Two grapple jaws are tied together by a link, so that they close in step. You have the bar between its two eyes. The eyes are turned sleeves of 62 mm outside diameter and 42 mm length, 469 mm apart between centres, and will be welded to the bar.

Take the first eye's centre as origin, with x toward the other eye and y to the rear. When one jaw alone meets the stem, the bar is pushed with up to 85 kN along x if it is the jaw at the far eye, and pulled with up to 89 kN if it is the jaw at the first. It may not be higher than the eyes. Its bend is shared with the upper grapple's bar, of 442 mm between centres: there, with the jaws shut, an M10 screw's head stands less than 1 mm above the bar at (370, -26), and the bar must keep behind it.

With the jaws open, a pivot pin's flag of 32 mm radius must pass the bar at (50, 61) during assembly. We make 60 grapples a year, and they work outdoors.

The bar is one flat piece of 31.75 mm S355, cut by plasma. This thickness stays inside the eyes' 42 mm and leaves about 5 mm above and below for the fillet welds. Each end is cut to a saddle that seats round its eye.

To keep behind the upper grapple's screw, the bar is bent 40 mm to the rear at x 215, and this bend sets its width. There the pull of 89 kN gives 3.56 kN m. With 58 mm of width that is 200 MPa of bending and 48 of tension, together 248 MPa. A strip of 46 mm throughout would reach about 380 MPa, beyond S355's yield, so the bar is 46 mm wide at the eyes and grows to 58 at the bend.

The flag's edge comes to y 29 near x 50, where a full-width bar would reach y 33. A shallow neck takes the rear edge down to about 26 mm. The bar is still 40 mm wide there, and its load runs close to the middle.

The part in FreeCAD (millimetres):

```python
"""Lower link bar. Its underside is at z = 0; the eyes' middle lies at half its thickness."""

import math
import FreeCAD as App
import Part
from FreeCAD import Vector

T32 = 31.75
SEAM = 0.1  # root gap where a cut edge meets a curved or folded face


def polar(r, angle, about=(0, 0)):
    return about[0] + r * math.cos(math.radians(angle)), about[1] + r * math.sin(math.radians(angle))


def heading(a, b):
    return math.degrees(math.atan2(b[1] - a[1], b[0] - a[0]))


def turned(point, angle, origin=(0, 0)):
    return polar(math.hypot(*point), heading((0, 0), point) + angle, origin)


PIVOT_X = 245
LOWER_FORK, LOWER_SINGLE = (-PIVOT_X, -116), (PIVOT_X, -42)  # x, turn
CRANK_R = 75
SINGLE_CRANK = polar(CRANK_R, 197)
FORK_LINKS = {LOWER_FORK: polar(79, -1)}
EYE_D = 62
LINK_W, LINK_KNEE_W, LINK_KNEE, LINK_NECK = 46, 58, (215, 40), (60, 26, 100)  # the neck lets a stub pin's flag pass


def on_jaw(jaw, point):
    x, turn = jaw
    return turned(point, turn, (x, 0))


def link_length(fork, single):
    return math.dist(on_jaw(fork, FORK_LINKS[fork]), on_jaw(single, SINGLE_CRANK))


def outline(*corners):
    """A plate's outline, anticlockwise: corners (x, y) and rounded corners (x, y, radius)."""
    points = [Vector(c[0], c[1], 0) for c in corners]
    bends = []
    for k, corner in enumerate(corners):
        p = points[k]
        if len(corner) == 3:
            r = corner[2]
            back = (points[k - 1] - p).normalize()
            ahead = (points[(k + 1) % len(points)] - p).normalize()
            half = back.getAngle(ahead) / 2
            reach = r / math.tan(half)
            middle = p + (back + ahead).normalize() * (r / math.sin(half) - r)
            bends.append([p + back * reach, middle, p + ahead * reach])
        else:
            bends.append([p])
    edges = []
    for a, b in zip(bends, bends[1:] + bends[:1]):
        if len(a) == 3:
            edges.append(Part.Arc(*a).toShape())
        edges.append(Part.LineSegment(a[-1], b[0]).toShape())
    return Part.Face(Part.Wire(edges))


def holes(d, t, *centres):
    return [Part.makeCylinder(d / 2, t + 2, Vector(x, y, -1)) for x, y in centres]


def plate(t, shape, cutouts):
    return shape.extrude(Vector(0, 0, t)).cut(cutouts)


length = link_length(LOWER_FORK, LOWER_SINGLE)

knee = LINK_KNEE
ways = heading((0, 0), knee), heading(knee, (length, 0))
mitre = LINK_KNEE_W / 2 / math.cos(math.radians((ways[0] - ways[1]) / 2))
shape = outline(polar(LINK_W / 2, ways[0] - 90), (*polar(mitre, sum(ways) / 2 - 90, knee), 30), polar(LINK_W / 2, ways[1] - 90, (length, 0)),
                polar(LINK_W / 2, ways[1] + 90, (length, 0)), (*polar(mitre, sum(ways) / 2 + 90, knee), 30), LINK_NECK, polar(LINK_W / 2, ways[0] + 90))

result = plate(T32, shape, holes(EYE_D + 2 * SEAM, T32, (0, 0), (length, 0)))
Part.show(result)
```
